Design the base of a floor-standing robot; it carries the turning upper body and houses the plugs. Datum: floor and turning axis, x forward.

- Floor: four M16, 304 mm square.
- Gearbox output: 176 diameter, seat at height 112; nine M10 from below on 124, at 0, 120, 240° and ±24° from each; dowel 8 at (−62, 0); grease outlet at radius 72, 60°. A 72 mm cable-tube flange hangs through the middle.
- Upper body: skirt at height 159. Its stop buffer, 28 diameter, radius 145, heights 121–139, stands at the back (−x) when the robot faces forward, and must be caught at 170.5° either way; 21 kN.
- Plug plate: 182 × 138, at x −287, height 80; M5 at (±83; 0, ±58).
- Battery hatch: 92 × 108, at (−238, 96), height 85; M4 at (±35, ±47).
- Zero pin: 6 mm, at (−172, 70).
- Earth lug: M4 from below, at radius 62, 300°.

Tipping moment 2,000 N m. Coolant mist. 300 yearly.

The base needs stiffness, a cable room and many seats, so I sand-cast it in grey iron, drum and plug box in one, and mill the seats. The drum's wall is 10 mm, the box's 8. The foot is 22 thick; tipping pulls 2,000 / (2 × 0.304) = 3.3 kN on each of two anchors, and over a corner, 430 mm across, up to 2,000 / 0.43 = 4.7 kN on one.

The gearbox sits in a 4 mm deep recess. Under it the deck is spot-faced to leave 17 mm beneath the screw heads. A 78 mm hole lets the tube's flange through.

The stop is a lug 20 wide, joined to the drum's wall. Half its width plus the buffer's radius is 24 mm, and asin(24 / 145) = 9.5° sets the contact at 170.5°. At 21 kN, 13 mm above the deck, its root sees about 93 MPa even without help from the wall.

The drum ends at 157, 2 mm under the skirt. Coolant that gets in leaves through an 8 mm drain in the wall and a notch under the foot.

The part in build123d (millimetres):

```python
"""Base."""

import functools
import math
from build123d import *

TO_FRONT = Rot(0, 90, 0)
FLIP = Rot(180, 0, 0)
DRAFT, STOCK, LEAD = 1.5, 3, 0.5  # castings' draft and machining stock; lead-in chamfer
CLEAR = {3: 3.4, 4: 4.5, 5: 5.5, 6: 6.6, 8: 9, 10: 11, 16: 18}  # ISO 273 medium, but for M16, which has 17.5 there
CORD, CORD_DEPTH, CORD_WIDTH = 2.5, 2, 3.4  # O-rings and their grooves
DOWEL_D = 8
DOWEL_L = 16
ZERO_D = 6
ZERO_DEPTH = 10
PLUG_D = 10
PLUG_PITCH = 1
PORT_DEPTH = 11
FOOT, FOOT_T, FOOT_R, ANCHOR_PITCH = 360, 22, 8, 304
DRUM_R, DRUM_H, DRUM_WALL, DRUM_BLEND = 177, 157, 10, 9
DATUM_W, DATUM_H = 42, 63  # pads on three sides
BOX_X, BOX_W, BOX_H, BOX_WALL = -287, 190, 150, 8
DECK_LOW, DECK_TOP, CARRIER_Z, DECK_BOSS_R, DECK_HOLE = 101, 116, 112, 98, 78
DECK_SPOT_Z, DECK_SPOT_D = 95, 152  # seat of the carrier's screws
BASE_FIXTURE_R = 140  # holes that clamp the casting for machining, then plugged
WELL_DRAIN_ANGLE, DRAIN_D, FOOT_NOTCH = 120, 8, (12, 4)  # the well and the hollow drain to the outside
OUTLET_R, OUTLET_ANGLE, OUTLET_Z, OUTLET_RIB, OUTLET_SEAL = 72, 60, 103, 24, 12  # old grease leaves under the J1 reducer
BASE_EARTH_ANGLE, J1_ZERO = 300, (-172, 70)
LUG_R, LUG_W, LUG_TOP = 120, 20, 137  # J1 stop
PLATE_Z = 80
PLATE_SCREWS = [(u, v) for u in (-83, 83) for v in (-58, 0, 58)]
WINDOW_W, WINDOW_H = 146, 118
HATCH_X = -238
HATCH_Y = 96
HATCH_Z = 85
HATCH_W = 92
HATCH_H = 108
HATCH_SCREWS = [(u, v) for u in (-35, 35) for v in (-47, 47)]
HATCH_WINDOW = (68, 84)
J1_OUTPUT = 176
J1_OUTPUT_PCD = 124
J1_DOWEL = (-62, 0)
J1_OUTPUT_ANGLES = [a + b for a in (0, 120, 240) for b in (-24, 0, 24)]
CUT = Mode.SUBTRACT
ON_AXIS = [(0, 0)]
EARTH_THREAD = (4, 8)


def polar(r, angle):
    return r * math.cos(math.radians(angle)), r * math.sin(math.radians(angle))


def circle_of(pcd, count, start=0):
    return [polar(pcd / 2, start + 360 * k / count) for k in range(count)]


def oblong(u, v, w, h, r=0):
    return [(u + a * w / 2, v + b * h / 2, r) for a, b in ((-1, -1), (1, -1), (1, 1), (-1, 1))]


def outline(corners):
    """A face through corners (u, v) or (u, v, radius)."""
    spots, runs = [Vector(c[0], c[1]) for c in corners], []
    for k, here in enumerate(spots):
        r = corners[k][2] if len(corners[k]) > 2 else 0
        back, on = (spots[k - 1] - here).normalized(), (spots[(k + 1) % len(spots)] - here).normalized()
        half = math.radians(back.get_angle(on)) / 2
        runs.append([here + back * (r / math.tan(half)), here + (back + on).normalized() * (r / math.sin(half) - r), here + on * (r / math.tan(half))] if r else [here])
    edges = []
    for before, run in zip(runs[-1:] + runs, runs):
        if (run[0] - before[-1]).length > 1e-5:
            edges.append(Edge.make_line(before[-1], run[0]))
        if len(run) > 1:
            edges.append(Edge.make_three_point_arc(*run))
    return Face(Wire(edges))


def prism(face, plane, start, end, draft=0, edge=0):
    """The face drawn out along the plane's normal from start to end, narrowing by the draft; the far edge is rounded."""
    face, way = plane.offset(start) * face, plane.z_dir * (end - start)
    face = face if face.normal_at().dot(way) > 0 else -face
    solid = Solid.extrude_taper(face, way, draft) if draft else Solid.extrude(face, way)
    return solid.fillet(edge, max(solid.faces(), key=lambda f: f.center().dot(way)).edges()) if edge else solid


def spun(profile, at=Location()):
    """A profile of corners (radius, z) turned about z."""
    return Solid.revolve(Plane.XZ * outline(profile), 360, Axis.Z).moved(at)


def rod(d, start, end, at=Location()):
    return Solid.make_cylinder(d / 2, abs(end - start), Plane.XY.offset(min(start, end))).moved(at)


def holes(at, points, d, start, end):
    """Cuts holes along the z of a place, from start to end."""
    add([rod(d, start, end, at * Pos(*p)) for p in points], mode=CUT)


def drill_hole(at, d, depth):
    """Cuts a hole down the z of a place that ends in the drill's point."""
    add(spun([(0, 0), (d / 2, 0), (d / 2, -depth), (0, -depth - 0.3 * d)], at), mode=CUT)


def seat(at, d, mouth, floor, lead=LEAD):
    """Cuts a bore with its lead-in chamfer."""
    way = math.copysign(lead, floor - mouth)
    add(spun([(0, mouth - way), (d / 2 + 2 * lead, mouth - way), (d / 2, mouth + way), (d / 2, floor), (0, floor)], at), mode=CUT)


def face_groove(at, bore):
    """Cuts the groove of an O-ring into a face; the z of the place points into the metal."""
    add(spun(oblong((bore + CORD) / 2, CORD_DEPTH / 2, CORD_WIDTH, CORD_DEPTH), at), mode=CUT)


BASE_REAR, BASE_SIDE = Pos(0, 0, PLATE_Z) * Location(Plane((0, 0, 0), x_dir=(0, -1, 0), z_dir=(-1, 0, 0))), Location(Plane((HATCH_X, 0, HATCH_Z), x_dir=(-1, 0, 0), z_dir=(0, 1, 0)))
ANCHORS = [(u * ANCHOR_PITCH / 2, v * ANCHOR_PITCH / 2) for u in (-1, 1) for v in (-1, 1)]
ANCHOR_SPOT = (32, 2)
BASE_FIXTURE_HOLES = circle_of(2 * BASE_FIXTURE_R, 4, 45)
BASE_EARTH_AT, OUTLET_AT = polar(J1_OUTPUT_PCD / 2, BASE_EARTH_ANGLE), polar(OUTLET_R, OUTLET_ANGLE)
OUTLET, WELL_DRAIN = (Rot(0, 0, a) * Pos(DRUM_R - 2, 0, z) * TO_FRONT for a, z in ((OUTLET_ANGLE, OUTLET_Z), (WELL_DRAIN_ANGLE, DECK_TOP + DRAIN_D / 2 - 0.5)))
OUTLET_L, NOTCH = DRUM_R - OUTLET_R + 2, oblong(0, DRUM_R - 3, FOOT_NOTCH[0], 3 * FOOT_NOTCH[0], FOOT_NOTCH[0] / 2 - 0.9)
CARRIER_SCREWS = [polar(J1_OUTPUT_PCD / 2, a) for a in J1_OUTPUT_ANGLES]


@functools.cache
def base_skin():
    top, well_r = DRUM_H + STOCK, DRUM_R - DRUM_WALL - 3
    lean = (top - FOOT_T) * math.tan(math.radians(1))
    foot = outline(oblong(0, 0, FOOT, FOOT, FOOT_R))
    with BuildPart() as skin:
        add(spun([(0, 0), (DRUM_R + 2 * DRUM_BLEND, 0), (DRUM_R + 2 * DRUM_BLEND, FOOT_T - 1), (DRUM_R, FOOT_T, DRUM_BLEND), (DRUM_R - lean, top, 2), (0, top)]))
        add(prism(outline(oblong(0, 0, FOOT - 3, FOOT - 3)), Plane.XY, 0, top, 0.6), mode=Mode.INTERSECT)
        add(prism(foot, Plane.XY, -STOCK, FOOT_T, DRAFT, 2))
        for turn in (-90, 0, 90):
            add(prism(outline(oblong(FOOT / 2 - 7, 0, 15, DATUM_W, 2)), Plane.XY, -STOCK, DATUM_H, DRAFT, 0).rotate(Axis.Z, turn))
        add(prism(outline(oblong(BOX_X / 2 - 30, 0, -BOX_X - 52, BOX_W + 3, 5)), Plane.XY, -STOCK, BOX_H, 1, 3))
        add(prism(outline(oblong(HATCH_X, HATCH_Y - 2, HATCH_W + 4, 12, 3)), Plane.XY, -STOCK, HATCH_Z + HATCH_H / 2 + 2, 1))
        add(spun([(0, DECK_TOP), (well_r - 1.5, DECK_TOP, 5), (well_r, top + 1), (0, top + 1)]), mode=CUT)
        add(prism(outline(oblong((LUG_R + well_r + 4) / 2, 0, well_r + 4 - LUG_R, LUG_W, 3)), Plane.XY, DECK_TOP - 2, LUG_TOP, DRAFT))
    return skin.part


@functools.cache
def base_room():
    inner, box_y = DRUM_R - DRUM_WALL, BOX_W / 2 - BOX_WALL
    with BuildPart() as room:
        add(spun([(0, -20), (inner + 0.7, -20), (inner - 1.5, DECK_LOW, 6), (DECK_BOSS_R + 16, DECK_LOW, 10), (DECK_BOSS_R - 14, DECK_SPOT_Z - STOCK), (DECK_HOLE / 2 - STOCK, DECK_SPOT_Z - STOCK), (DECK_HOLE / 2 - STOCK, DECK_TOP + 1), (0, DECK_TOP + 1)]))
        passage = [(BOX_X + 10, BOX_WALL, 5), (-120, BOX_WALL), (-120, DECK_LOW - 4), (-DRUM_R - 2, DECK_LOW - 4, 5), (-DRUM_R - 2, BOX_H - BOX_WALL, 5), (BOX_X + 10, BOX_H - BOX_WALL, 5)]
        add(prism(outline(passage), Plane.XZ, -box_y, box_y))
        add(prism(outline(oblong(0, 0, WINDOW_W, WINDOW_H, 10)), Plane(BASE_REAR), -BOX_X - 20, -BOX_X + 12))
        add(prism(outline(oblong(0, 0, *HATCH_WINDOW, 4)), Plane(BASE_SIDE), box_y - 5, HATCH_Y + 12))
        add(prism(outline(oblong(OUTLET_R + OUTLET_L / 2, 0, OUTLET_L, OUTLET_RIB)), Plane.XY, DECK_LOW + 1, DECK_SPOT_Z - STOCK + 1, 5).rotate(Axis.Z, OUTLET_ANGLE), mode=CUT)
    return room.part


top = Location()
with BuildPart() as base:
    add(base_skin())
    add(base_room(), mode=CUT)
    split(bisect_by=Plane.XY)
    split(bisect_by=Plane.XY.offset(DRUM_H), keep=Keep.BOTTOM)
    split(bisect_by=Plane.YZ.offset(BOX_X))
    add(prism(outline(oblong(HATCH_X, HATCH_Y + 10, HATCH_W + 8, 20)), Plane.XY, 0, BOX_H), mode=CUT)
    seat(top, J1_OUTPUT, DECK_TOP, CARRIER_Z)
    holes(top, [(0, 0)], DECK_HOLE, 0, DECK_TOP)
    holes(top, [(0, 0)], DECK_SPOT_D, 0, DECK_SPOT_Z)
    holes(top, CARRIER_SCREWS, CLEAR[10], 0, DECK_TOP)
    holes(top, [J1_DOWEL], DOWEL_D, CARRIER_Z - DOWEL_L / 2 - 1, DECK_TOP)
    holes(top, [BASE_EARTH_AT], EARTH_THREAD[0], DECK_SPOT_Z, DECK_SPOT_Z + EARTH_THREAD[1])
    holes(top, BASE_FIXTURE_HOLES, PLUG_D, 0, DRUM_H)
    holes(top, [J1_ZERO], ZERO_D, BOX_H, BOX_H - ZERO_DEPTH)
    # the way out for grease, and the drains
    holes(top, [OUTLET_AT], DRAIN_D, CARRIER_Z, OUTLET_Z)
    face_groove(Pos(*OUTLET_AT, CARRIER_Z) * FLIP, OUTLET_SEAL)
    holes(OUTLET, ON_AXIS, PLUG_D, 2, -PORT_DEPTH)
    drill_hole(OUTLET, PLUG_D - PLUG_PITCH, OUTLET_L)
    holes(WELL_DRAIN, ON_AXIS, DRAIN_D, 2, -2 * DRUM_WALL)
    add(prism(outline(NOTCH), Plane.XY, 0, FOOT_NOTCH[1]), mode=CUT)
    holes(top, ANCHORS, CLEAR[16], 0, FOOT_T)
    holes(top, ANCHORS, ANCHOR_SPOT[0], FOOT_T - ANCHOR_SPOT[1], DRUM_H)
    holes(BASE_REAR, PLATE_SCREWS, 5, -BOX_X, -BOX_X - 14)
    holes(BASE_SIDE, HATCH_SCREWS, 4, HATCH_Y, HATCH_Y - 10)

result = base.part
```
